Under the floor of a small robot, this part holds a lithium pack of 15 x 30 x 43 mm and 43 g, standing upright, which must drop out downward by hand. The datum is the middle of the floor's underside. Two M3 screws come down through the floor at x = ±13.5 mm. Four warm motors, 28 mm round, face the middle on the diagonals, with their backs 18.3 mm away, from 13 to 41 mm down. A swinging catch, 12 mm wide and 2.5 mm thick, turns on an M3 thumb screw at x = 13.5 mm and supports the pack's foot. The pack's leads leave near its foot on the +y side. They plug into a socket of 6.8 x 4.2 x 16 mm, which must be held near the foot at x = -13.8 mm, with its mouth toward +y. Nothing may hang lower than 52 mm. The yearly need is ten.

The floor can serve as the lid, so this is an open tube. Its room of 16.2 x 31.2 mm gives the pack 0.6 mm of play all round. Walls of 1.2 mm and outer corners of 2.7 mm radius let it stand between the motors with 1 mm to spare; square corners would touch them.

Printing suits a thin tube with lugs at ten a year. I use PETG, because it keeps its shape in the motors' warmth better than PLA, and print it solid on the end that meets the floor.

- **Lugs:** two at the top and one at the foot take threaded inserts for the floor screws and the thumb screw.
- **Rim:** it stands 1 mm below the pack's foot and has a 12.5 mm notch. The catch lies in it and can't swing until the screw is loosened.
- **Leads:** a 6.5 mm notch lets them out.
- **Socket:** it is glued into an 11 mm sleeve, so the plug is pulled against the box and not against the wires. Without glue it would slide out, for the sleeve is a loose fit and open at both ends.

The model, in build123d:

```python
"""Battery box. Origin under the middle of the floor, which is its lid."""

from build123d import *

DOWN = (Align.CENTER, Align.CENTER, Align.MAX)
INSERT_M3 = 4
SHEET = 2.5
FOOT_Z, WALL_H = 19, 96
RIM_Z = FOOT_Z + WALL_H
SPACER_L = 25
BOARD_T = 1.6
FLOOR_TOP = RIM_Z - 2 * SPACER_L - BOARD_T
FLOOR_Z = FLOOR_TOP - SHEET
BATTERY_T, BATTERY_W, BATTERY_H, BATTERY_PLAY = 15, 30, 43, 0.6
BOX_WALL, BOX_RIM, BOX_R, BOX_BOLT_X, LUG_W, LUG_H, BOX_NOTCH = 1.2, 1, 1.5, 13.5, 8, 5.6, 6.5
BOX_DEEP = BATTERY_H + BATTERY_PLAY
CATCH_W = 12
CATCH_PLAY = 0.5
RCY_W = 6.8
RCY_H = 4.2
INLET_AT, INLET_L, INLET_PLAY = (-13.8, 5, 15.2), 11, 0.2  # the mouth of the pack's socket, which lies in a sleeve on the box; its height, like FLOOR_Z, is over the table


def both(x, y):
    return [(-x, y), (x, y)]


BOX_BOLTS = both(BOX_BOLT_X, 0)

room = BATTERY_T + 2 * BATTERY_PLAY, BATTERY_W + 2 * BATTERY_PLAY
wall_x, lug_x = room[0] / 2 + BOX_WALL, BOX_BOLT_X + LUG_W / 2
inlet_x, inlet_y, inlet_z = INLET_AT[0], INLET_AT[1], INLET_AT[2] - FLOOR_Z
sleeve_x, sleeve_h = inlet_x - RCY_W / 2 - INLET_PLAY - BOX_WALL, RCY_H / 2 + INLET_PLAY + BOX_WALL
with BuildPart() as part:
    with BuildSketch():
        RectangleRounded(room[0] + 2 * BOX_WALL, room[1] + 2 * BOX_WALL, BOX_R + BOX_WALL)
    extrude(amount=-BOX_DEEP - BOX_RIM)
    with BuildSketch(Plane.XZ):  # two lugs under the floor, and one for the catch
        Rectangle(2 * lug_x, LUG_H, align=(Align.CENTER, Align.MAX))
        Polygon((wall_x, -BOX_DEEP), (lug_x, -BOX_DEEP), (lug_x, LUG_H - BOX_DEEP), (wall_x, LUG_H - BOX_DEEP + lug_x - wall_x), align=None)
    extrude(amount=LUG_W / 2, both=True)
    with BuildSketch(Plane.XZ.offset(-inlet_y)):  # sleeve for the socket
        with Locations((0, inlet_z)):
            Polygon((-wall_x, sleeve_h - sleeve_x - wall_x), (sleeve_x, sleeve_h), (sleeve_x, -sleeve_h), (0, -sleeve_h), (0, sleeve_h), align=None)
        with Locations((inlet_x, inlet_z)):
            Rectangle(RCY_W + 2 * INLET_PLAY, RCY_H + INLET_PLAY, mode=Mode.SUBTRACT)
    extrude(amount=INLET_L)
    with BuildSketch():
        RectangleRounded(*room, BOX_R)
    extrude(amount=-FLOOR_Z, mode=Mode.SUBTRACT)
    with Locations((wall_x, 0, -BOX_DEEP)):  # notch for the catch
        Box(LUG_W, CATCH_W + CATCH_PLAY, BOX_RIM, align=DOWN, mode=Mode.SUBTRACT)
    with Locations((0, room[1] / 2, BOX_NOTCH - BOX_DEEP - BOX_RIM)):  # notch for the battery's leads
        Box(BOX_NOTCH, BOX_NOTCH, BOX_NOTCH, align=DOWN, mode=Mode.SUBTRACT)
    with Locations(*BOX_BOLTS, (BOX_BOLT_X, 0, -BOX_DEEP)):
        Hole(INSERT_M3 / 2, LUG_H + 1)

result = part.part
```
